At a turbopump's inlet this part holds the fixed half of the rotor's magnet bearing, on the axis, with gas flowing past. Heights are from its seat on the stator stack, a ring face 108 to 110.9.

- Housing: bore 114 up to a shoulder at +3.5, then 102. A 109 x 2 O-ring, squeezed to 1.5 under the shoulder, clamps you down. A screen lies at +17.
- Rotor: top at -1, blade tips 107; hollow inside, with magnets of 26 bore from -22 to -8.
- Fixed magnets: bore 17, from -22.25 to -8.25. Above, an M20 x 0.5 nut, 7 high, adjusts them ±1; its pin holes, on a 27 circle, are reached through the inlet. Below are springs (180 N), shim and a 17 mm circlip with its groove from -26.85 to -25.75.
- Safety bearing 13 x 3.5, underside -26.5, over a snap ring; shaft tip 5.7, up to -22.

Loads: 55 N down, 50 N sideways. 2,000 a year.

Gas wants an open inlet, the magnets a stiff post on the true axis. I turn the whole part from 6061, with post, bearing seat and rim in one chucking, then mill three windows.

The rim is 113.9 mm, 0.1 under the housing's bore, and centres the part. It is 2 mm thick, which leaves the O-ring its 1.5 mm. A lip inside the ring stops 0.3 mm under the shoulder, so an inrush can't lift the part further.

Three arms, 7 mm wide and 15 mm deep, cover about a sixth of the inlet with their blends. Depth gives stiffness without blocking gas. Near the rim they are only 3.2 mm deep to pass under the shoulder; with 18 N on each, bending there stays below 10 MPa. Blends of 45 mm radius leave 11 mm of solid round the axis and keep some of the nut's pin holes in view.

The post is 16.96 mm for the magnets. Its thinnest wall, between circlip and snap ring grooves, is 1.3 mm and sees about 3 MPa from the springs.

The model, in build123d:

```python
"""Spider, upright as in the pump. Its seat on the stator stack, the brief's zero, is at Z = 106 here."""

from build123d import *

PLAY, RING_PLAY, NIP = 0.04, 0.1, 0.01  # of a close spigot; of an easy one; of a bearing in its seat
GLAND_DEEP = 1.5
INLET = 102
NECK_BORE = 114
TIP = 107
GAP = 1
INLET_ROW = dict(high=10, root=50, angle=40, count=17)
UPPER_ROW = dict(high=5, root=56, angle=32, count=27)
LOWER_ROW = dict(high=3, root=66, angle=25, count=35)
UPPER_STATOR = dict(high=5.5, root=56, angle=38, count=32)
LOWER_STATOR = dict(high=3, root=66, angle=32, count=48)
LOWER = 4  # compression stages
STAGES = LOWER * [(LOWER_STATOR, LOWER_ROW)] + [(UPPER_STATOR, UPPER_ROW), (UPPER_STATOR, INLET_ROW)]
STACK_Z = [44 + sum(s["high"] + r["high"] + 2 * GAP for s, r in STAGES[:n]) for n in range(len(STAGES) + 1)]
TOUCH_END = 84
MAGNET_Z = 84
MAGNET_H = 3.5
MAGNETS = 4
MAGNET_OFFSET = 0.25
POST, POST_END, POST_THREAD, SPIDER_TOP, SPIDER_T, SPIDER_LIP = 17, 77, 20, 121, 2, 109
ARM, ARMS, ARM_BLEND = 7, 3, 45
STACK_STOP = STACK_Z[-1] + SPIDER_T + GLAND_DEEP  # a face O-ring here clamps the stack and seals the gap behind it
SAFETY, SAFETY_H, SAFETY_Z, SAFETY_GROOVE = 13, 3.5, 79.5, 13.6
ADJUSTER_TRAVEL = 1
INNER_Z = MAGNET_Z - MAGNET_OFFSET  # the offset draws the rotor up against its ball bearing with 55 N
ADJUSTER_Z, WAVE_H, SHIM_T, CLIP_T, CLIP_SLOT, CLIP_GROOVE = INNER_Z + MAGNETS * MAGNET_H, 2.6, 1, 1, 1.1, 16.2
CLIP_Z, POST_THREAD_Z = INNER_Z - WAVE_H - SHIM_T - CLIP_T, ADJUSTER_Z + ADJUSTER_TRAVEL


def section(*corners):
    """Half section of a turned piece from its corners: (diameter, height) or (diameter, height, chamfer)."""
    points = [Vector(c[0] / 2, c[1]) for c in corners]
    outline = []
    for before, p, after, corner in zip(points[-1:] + points, points, points[1:] + points[:1], corners):
        outline += [p + (q - p).normalized() * corner[2] for q in (before, after)] if corner[2:] else [p]
    with BuildSketch(Plane.XZ) as half:
        Polygon(*outline, align=None)
    return half.sketch.face()


def spider_section():
    z, rim, lip = STACK_Z[-1], NECK_BORE - RING_PLAY, STACK_STOP - 0.3
    seat, groove = SAFETY - NIP, SAFETY_Z - CLIP_SLOT
    return section(
        (seat, POST_END, 0.3), (POST - PLAY, POST_END, 0.4), (POST - PLAY, CLIP_Z), (CLIP_GROOVE, CLIP_Z),
        (CLIP_GROOVE, CLIP_Z + CLIP_SLOT), (POST - PLAY, CLIP_Z + CLIP_SLOT), (POST - PLAY, POST_THREAD_Z),
        (POST_THREAD, POST_THREAD_Z, 0.4), (POST_THREAD, z), (rim, z), (rim, z + SPIDER_T, 0.3), (SPIDER_LIP, z + SPIDER_T),
        (SPIDER_LIP, lip), (INLET - 0.2, lip), (INLET - 0.2, SPIDER_TOP, 0.5), (4, SPIDER_TOP), (4, TOUCH_END + 2),
        (11, TOUCH_END + 2), (11, SAFETY_Z + SAFETY_H), (seat, SAFETY_Z + SAFETY_H), (seat, SAFETY_Z),
        (SAFETY_GROOVE, SAFETY_Z), (SAFETY_GROOVE, groove), (seat, groove))


def spider_windows():
    with BuildSketch() as windows:
        Circle(TIP / 2)
        with PolarLocations(TIP / 2, ARMS):
            Rectangle(TIP, ARM, mode=Mode.SUBTRACT)
        fillet(vertices().sort_by_distance((0, 0, 0))[:ARMS], ARM_BLEND)
        fillet([v for v in vertices() if Vector(v).length > INLET / 2], 5.5)
    return windows.sketch


with BuildPart() as spider:
    revolve(spider_section())
    extrude(Pos(Z=STACK_Z[-1]) * spider_windows(), SPIDER_TOP - STACK_Z[-1], mode=Mode.SUBTRACT)

result = spider.part
```
